A hollow steel column needs a solid end at its top, to which a 30 mm cap plate with two rope pulleys can be bolted; the tube is 98 mm (x) by 128 mm (y) inside with 6 mm corner radii, and a weld bead up to 1.5 mm high runs down the middle of the wall at −x. From the column's axis at its top face, the cap's four M8 screws come down at (−32, ±40) and (12, ±16), two 4 mm ropes with M8 threaded ends pass at (0, ±40), and the tube has holes for M6 screws at x ±18 in both y walls, 22 mm down. Inside the tube, the counterweight on these ropes rises to 55 mm below the top face; the ropes' ends stand 55 mm up from it, with 6.8 mm high nuts at their foot. The pulleys press down with 1.24 kN at x 49, inside the tube's edge, a brace pulls or pushes the cap with up to 1.1 kN at y −322, the slide may bump it upward with about 350 N, and the yearly need is 20.

The cap rests on the tube's own end, so the ropes' 1.24 kN goes straight into the steel. The plug has to locate the cap and hold it down, above all against the brace. Its upward push tips the cap about the tube's far wall and loads the two M6 screws in the near wall with about 1100 × 386 / 128 = 3.3 kN, or 83 MPa in shear. Aluminium 6061-T6, milled from 40 mm thickness, is enough.

Rolled tubes vary inside, so each plug is milled to the measured bore less 0.3 mm, nominally 97.7 × 127.7 mm. Its 8 mm corners clear the tube's 6 mm radii. A shallow round groove 1.5 mm deep down the −x face passes the weld bead.

The M8 threads are 18 mm deep. Four M6 threads, 14 mm deep, enter from the edges and are tapped in a jig to match the tube. The rope holes are 12 mm, so the M8 ends pass through during threading. The counterweight's rope ends also rise into them at the top of its travel, where its nuts stay 8 mm below the 40 mm plug.

CAD program (build123d, mm):

```python
"""Column plug."""

from collections import namedtuple
from build123d import *

Tube = namedtuple("Tube", "size wall r")  # hollow section EN 10219, as rolled
COLUMN_TUBE = Tube((110, 140), 6, 12)
SKIM = 1
BEAD = (10, 1.5)  # radius and depth of a relief for a tube's seam
COLUMN, COLUMN_WALL, COLUMN_TOP = [size - 2 * SKIM for size in COLUMN_TUBE.size], COLUMN_TUBE.wall - SKIM, 2335
CAP_T = 30
PLUG_H = 40
ROPE_X = 98
ROPE_Y = 40
ROPE_HOLE = 12
Y = Vector(0, 1, 0)
Z = Vector(0, 0, 1)
PITCH = {2: 0.4, 3: 0.5, 4: 0.7, 5: 0.8, 6: 1, 8: 1.25, 10: 1.5, 12: 1.75, 16: 2}
CLEAR = {3: 3.4, 4: 4.5, 5: 5.5, 6: 6.6, 8: 9, 10: 11, 12: 13.5}
POINT = 0.3  # height of a drill's point over its diameter
LEAD_IN = 0.5
Bore = namedtuple("Bore", "at way d depth kind through screw counterbore sink pitch", defaults=(None, None, None, None))


def drilled(points, way, d, depth, through=True):
    return [Bore(Vector(p), way, d, depth, "drill", through) for p in points]


def clearance(points, way, screw, depth, counterbore=None, sink=None):
    return [Bore(Vector(p), way, CLEAR[screw], depth, "drill", True, screw, counterbore, sink) for p in points]


def tapped(points, way, d, depth, through=False, pitch=None):
    return [Bore(Vector(p), way, d, depth, "tap", through, pitch=pitch or PITCH[d]) for p in points]


def reamed(points, way, d, depth, through=True):
    return [Bore(Vector(p), way, d, depth, "ream", through, sink=d + 2 * LEAD_IN) for p in points]


def moved(place, point):
    return (place * Pos(point)).position


def turned(place, way):
    return moved(place, way) - place.position


def under(holes, places, depth, through=False, gap=0):
    """The holes that the screws and dowels of a piece go into, when it lies at these places."""
    table = []
    for place in places:
        for hole in holes:
            mouth, way = [moved(place, hole.at + hole.way * (hole.depth + gap))], turned(place, hole.way)
            table += tapped(mouth, way, hole.screw, depth, through) if hole.screw else reamed(mouth, way, hole.d, depth, through)
    return table


def core_size(hole):
    """Diameter and depth of what is drilled before the tap or reamer."""
    if hole.kind == "tap":
        return round(hole.d - hole.pitch + 0.001, 1), hole.depth + (0 if hole.through else 3 * hole.pitch)
    if hole.kind == "ream":
        return hole.d - (0.2 if hole.d < 13 else 0.5), hole.depth + (0 if hole.through else 1)
    return hole.d, hole.depth


def drill(holes):
    """Cuts a table of holes into the piece that is being built."""
    cutters = []
    for hole in holes:
        (core, deep), r = core_size(hole), hole.d / 2
        line = [(0, -0.5), (r, -0.5)]
        if hole.counterbore:
            line = [(0, -0.5), (hole.counterbore[0] / 2, -0.5), (hole.counterbore[0] / 2, hole.counterbore[1]), (r, hole.counterbore[1])]
        elif hole.sink:
            line = [(0, -0.5), (hole.sink / 2 + 0.5, -0.5), (r, hole.sink / 2 - r)]
        if hole.through:
            line += [(r, hole.depth + 0.5), (0, hole.depth + 0.5)]
        else:
            steps = {"drill": [(r, deep)], "ream": [(r, deep), (core / 2, deep)], "tap": [(r, hole.depth), (core / 2, hole.depth), (core / 2, deep)]}
            line += [*steps[hole.kind], (0, deep + POINT * core)]
        section = Face(Wire.make_polygon([(x, 0, z) for x, z in line]))
        cutters.append(Solid.revolve(section, 360, Axis.Z).moved(Plane(hole.at, z_dir=hole.way).location))
    add(cutters, mode=Mode.SUBTRACT)


def both(size):
    return (-size / 2, size / 2)


def round_bar(d, z0, z1, at=Location(), mode=Mode.ADD):
    with Locations(at * Pos(0, 0, (z0 + z1) / 2)):
        Cylinder(d / 2, abs(z1 - z0), mode=mode)


def outline(points, r=0, plane=Plane.XY):
    """A polygon with rounded corners; a third number is that corner's own radius."""
    with BuildSketch(plane) as shape:
        Polygon(*[p[:2] for p in points], align=None)
        for point in points:
            if radius := (point[2] if len(point) > 2 else r):
                fillet(shape.vertices().sort_by_distance((*point[:2], 0))[0], radius)
    return shape.sketch


def oblong(xs, ys, r=0, plane=Plane.XY):
    return outline([(xs[0], ys[0]), (xs[1], ys[0]), (xs[1], ys[1]), (xs[0], ys[1])], r, plane)


def prism(sketch, way, mode=Mode.ADD, taper=0):
    extrude(sketch, amount=way.length, dir=way.normalized(), taper=taper, mode=mode)


def seam_relief(width, z0, z1, at=Location()):
    """In the -x face of a plug that goes into a guide tube."""
    round_bar(2 * BEAD[0], z0, z1, at * Pos(BEAD[1] - BEAD[0] - width / 2, 0), Mode.SUBTRACT)


PLUG_PLAY = 0.3  # the plug is milled to its own tube's measured bore, less this
PLUG_SIZE = [size - 2 * COLUMN_WALL - PLUG_PLAY for size in COLUMN]
COLUMN_SCREWS = [hole for s in (-1, 1) for hole in clearance([(x, s * COLUMN[1] / 2, COLUMN_TOP - 22) for x in (-18, 18)], Y * -s, 6, COLUMN_WALL)]
CAP_SCREWS = clearance([(x, s * y, CAP_T) for x, y in ((-32, 40), (12, 16)) for s in (-1, 1)], -Z, 8, CAP_T)
ROPE_WAYS = [(x, y) for x in (0, ROPE_X) for y in (-ROPE_Y, ROPE_Y)]
PLUG_HOLES = under(CAP_SCREWS, [Location()], 18) + drilled([(x, y, 0) for x, y in ROPE_WAYS[:2]], -Z, ROPE_HOLE, PLUG_H)
PLUG_EDGE_HOLES = under(COLUMN_SCREWS, [Pos(0, 0, -COLUMN_TOP)], 14, gap=PLUG_PLAY / 2)

with BuildPart() as plug:
    prism(oblong(both(PLUG_SIZE[0]), both(PLUG_SIZE[1]), 8), Z * -PLUG_H)
    seam_relief(PLUG_SIZE[0], -PLUG_H, 0)
    drill(PLUG_HOLES + PLUG_EDGE_HOLES)

result = plug.part
```
